This piece carries the turning force into the main brush of a cleaning robot, at 1,000 rpm and up to 0.2 N m when the brush jams, amid dust and hair; 50,000 are needed a year. On one side it enters the brush's core, a 20 mm bar with a 7 mm square hole of 0.8 mm corner radius and four open lengthwise grooves whose blades must not slide out; on the other it enters a gear's socket, 6.1 mm square and 6.8 mm deep, whose mouth lies 4.8 mm from the core's end and from which it must slip freely when the brush is lifted out. It turns inside a tunnel of 19.5 mm radius, and should keep hair from creeping toward the gear. A felt wiper lies round the socket's mouth, closed below by the brush's guard; its face is 2.8 mm from the core's end, and the piece should just touch it.

Both neighbours are square, so the piece is two square plugs with a disc between. The disc, 26 mm across and 3 mm thick, covers the ends of the grooves and holds the blades in. It does not stop hair alone, for its rim stands 6.5 mm clear of the tunnel: its outer face presses 0.2 mm into the felt, and that keeps hair from the gear.

The core plug is 7.04 mm square for its first 3 mm, a light press, then tapers for 6 mm so that it starts by hand. The drive plug is 6 mm square and 7.8 mm long. It enters the socket by 6 mm, and its 0.6 degree draft helps it slip out.

The drive plug is the weakest section: 200 N mm / (0.208 × 6³ mm³) is 4.5 MPa, about 5 with its bore. PA6 carries that easily and resists wear from repeated removal. The tapered bore, 3.6 mm at its mouth, keeps the walls thin enough to mould without sinks. The mould parts at the disc's outer face.

The part in FreeCAD (millimetres):

```python
"""Brush drive end."""

from math import radians, tan

import FreeCAD as App
import Part
from FreeCAD import Vector

DRAFT = 0.6  # degrees, on the drive plug
CORE_HOLE = 7
DRIVE_SQUARE = 6


def square(w, r, z):
    """A square wire with rounded corners, centred on the z axis."""
    c = w / 2 - r
    centres = [(c, c), (-c, c), (-c, -c), (c, -c)]
    arcs = [
        Part.makeCircle(r, Vector(x, y, z), Vector(0, 0, 1), 90 * i, 90 * i + 90)
        for i, (x, y) in enumerate(centres)
    ]
    edges = []
    for i, arc in enumerate(arcs):
        following = arcs[(i + 1) % 4]
        edges += [arc, Part.makeLine(arc.Vertexes[-1].Point, following.Vertexes[0].Point)]
    return Part.Wire(edges)


def prism(w, r, start, end, taper=0):
    """The square drawn from start to end, narrowing by taper degrees."""
    profile = square(w, r, start)
    if not taper:
        return Part.Face(profile).extrude(Vector(0, 0, end - start))
    inset = abs(end - start) * tan(radians(taper))
    return Part.makeLoft([profile, square(w - 2 * inset, r - inset, end)], True, True)


def brush_end():
    """A hair guard on z = 0 to 3, with a square plug for the core."""
    guard = Part.makeCylinder(13, 3)
    plug = prism(CORE_HOLE + 0.04, 0.8, 0, -3)
    tip = prism(CORE_HOLE + 0.04, 0.8, -3, -9, 1)
    return guard.fuse(plug).fuse(tip)


end = brush_end().fuse(prism(DRIVE_SQUARE, 0.8, 3, 10.8, DRAFT)).removeSplitter()
end = end.cut(Part.makeCone(1.8, 1.8 - 18 * tan(radians(2)), 18, Vector(0, 0, -9)))

result = end
Part.show(result)
```
